We need 30,000 a year of the small pinion that drives a servo's output wheel, which has 38 teeth of module 0.4, shifted –0.35, and is 3.5 mm thick, on an axis 10.0 mm away. It turns freely in grease on a fixed, hardened 1.5 mm pin at about 200 rpm, and carries 0.27 N·m in both directions, received from a 2.0 mm thick wheel that must be fixed on it. Taking heights from the output wheel's underside, the carried wheel occupies 4.0 to 6.0 mm, and thrust faces at –0.1 and 6.3 mm leave room for 0.2 mm of float.

Twelve teeth give the 10.0 mm centres with the 38-tooth wheel. A 20° gear this small would be undercut without a shift of about (17 – 12)/17 = 0.29, so I use +0.35.

The tooth load is 0.27/0.0024 = 112 N. Over 3.5 mm of face, with a form factor near 0.33, the tooth sees about 240 MPa. I make it from 42CrMo4, hardened to 52 HRC for wear as well as strength.

It is 6.2 mm long, which leaves the 0.2 mm of float, and runs on the pin over its full length in a 1.52 mm bore. One hob pass cuts the teeth from end to end. The last 2.1 mm is turned down to 5.2 mm across, so that these stub teeth key into the carried wheel and the step behind them sets its height.

The part in FreeCAD (millimetres):

```python
"""Third pinion, drawn upside down: z = 0 is the stub's end, 6.1 mm above the output wheel's underside, and z runs down from there."""

import math
import FreeCAD as App
import Part
from FreeCAD import Vector


class Gear:
    def __init__(self, module, teeth, shift, backlash):
        self.module = module
        self.teeth = teeth
        self.shift = shift
        self.backlash = backlash


class Bush:
    def __init__(self, body, bore, lead_in):
        self.body = body
        self.bore = bore
        self.lead_in = lead_in


DECK = 1.3
DECK_Z = 17.8
LEAD_IN = 0.3
PRESSURE_ANGLE, SHIFT = 20, 0.35
STAGES = [(0.3, 9, 45, 0.06), (0.3, 10, 44, 0.06), (0.3, 11, 43, 0.04), (0.4, 12, 38, 0.03)]
MOTOR_PINION, PINION_1, PINION_2, PINION_3 = [Gear(m, z, SHIFT, 0.01) for m, z, _, _ in STAGES]
FACE_1, FACE_2, FACE_3, OUTPUT_FACE = 1.0, 1.4, 2.0, 3.5
HUB = 0.1
BREAK = 0.1
WHEEL_GAP = 0.5
PIN_CHAMFER = 0.15
PIN_BORE = 1.52
PIN_PRESS = 1.48
CENTRE_PIN = 12.5
SHORT_PIN = 8
SHORT_PIN_SEAT = 1.6
BUSH_FLANGE = 0.2
DECK_BUSH = Bush(DECK - BREAK, PIN_PRESS, PIN_CHAMFER)
HAT_CROWN = 1.5
PINION_1_Z = DECK_Z + BUSH_FLANGE
WHEEL_1_Z = PINION_1_Z + HUB
WHEEL_2_Z = WHEEL_1_Z + FACE_1 + WHEEL_GAP
PINION_3_Z = WHEEL_2_Z + FACE_2 + WHEEL_GAP
OUTPUT_Z = PINION_3_Z + HUB
WHEEL_3_Z = OUTPUT_Z + OUTPUT_FACE + WHEEL_GAP
TRAIN_TOP = WHEEL_3_Z + FACE_3 + HUB
PIN_TOP = DECK_Z - DECK_BUSH.body + CENTRE_PIN  # the centre pin is pressed flush with the foot of its bush
BRIDGE_TOP = PIN_TOP - SHORT_PIN
PINION_2_Z = BRIDGE_TOP + SHORT_PIN_SEAT
PINIONS = {1: (PINION_1, PINION_3_Z - PINION_1_Z, FACE_1 + HUB),
           2: (PINION_2, TRAIN_TOP - PINION_2_Z, HAT_CROWN + HUB),
           3: (PINION_3, TRAIN_TOP - PINION_3_Z, FACE_3 + HUB)}
UP = Vector(0, 0, 1)


def polar(radius, angle):
    return Vector(radius * math.cos(angle), radius * math.sin(angle), 0)


def half_section(*points):
    """A turned piece's section from (radius, z) points, ready to revolve about Z."""
    corners = [Vector(r, 0, z) for r, z in points]
    return Part.Face(Part.makePolygon(corners + corners[:1]))


def pitch_radius(gear):
    return gear.module * gear.teeth / 2


def tip_radius(gear):
    return pitch_radius(gear) + gear.module * (1 + gear.shift)


def root_radius(gear):
    return tip_radius(gear) - 2.25 * gear.module


def stub_radius(gear):
    return pitch_radius(gear) + gear.module / 2


def base_radius(gear):
    return pitch_radius(gear) * math.cos(math.radians(PRESSURE_ANGLE))


def half_tooth(gear, radius):
    """Half the angle that a tooth takes at this radius."""
    pressure, here = math.radians(PRESSURE_ANGLE), math.acos(min(base_radius(gear) / radius, 1))
    thick = math.pi / 2 + 2 * gear.shift * math.tan(pressure) - gear.backlash / gear.module
    return thick / gear.teeth + (math.tan(pressure) - pressure) - (math.tan(here) - here)


def tooth_gaps(gear, length):
    """What the hob takes out of a blank, leaving a tooth on +x."""
    low, high = max(base_radius(gear), root_radius(gear) + gear.module / 4), tip_radius(gear) + gear.module / 10
    flank = [polar(r, math.pi / gear.teeth - half_tooth(gear, r)) for r in (low, (low + high) / 2, high)]
    other = [Vector(p.x, -p.y, 0) for p in flank]
    outside = Vector(high + gear.module, 0, 0)
    outline = Part.Wire([
        Part.Arc(*flank).toShape(),
        Part.LineSegment(flank[-1], outside).toShape(),
        Part.LineSegment(outside, other[-1]).toShape(),
        Part.Arc(*reversed(other)).toShape(),
        Part.Arc(other[0], Vector(root_radius(gear), 0, 0), flank[0]).toShape(),
    ])
    gap = Part.Face(outline).extrude(UP * length)
    return [gap.rotated(Vector(0, 0, 0), UP, (180 + 360 * i) / gear.teeth) for i in range(gear.teeth)]


def pinion_blank(number):
    """A pinion's outside as (radius, z), from the stub's end up."""
    gear, length, stub = PINIONS[number]
    tip, small = tip_radius(gear), stub_radius(gear)
    return [(small - LEAD_IN / 2, 0), (small, LEAD_IN), (small, stub), (tip, stub), (tip, length - BREAK), (tip - BREAK, length)]


number = 3

gear, length, _ = PINIONS[number]
bore, lead = PIN_BORE / 2, PIN_CHAMFER
section = half_section((bore, lead), (bore + lead, 0), *pinion_blank(number), (bore + lead, length), (bore, length - lead))
# the blank's seam lies in a tooth gap, so that no tooth is split
section.rotate(Vector(0, 0, 0), UP, 180 / gear.teeth)
blank = section.revolve(Vector(0, 0, 0), UP, 360)

result = blank.cut(tooth_gaps(gear, length))
Part.show(result)
```
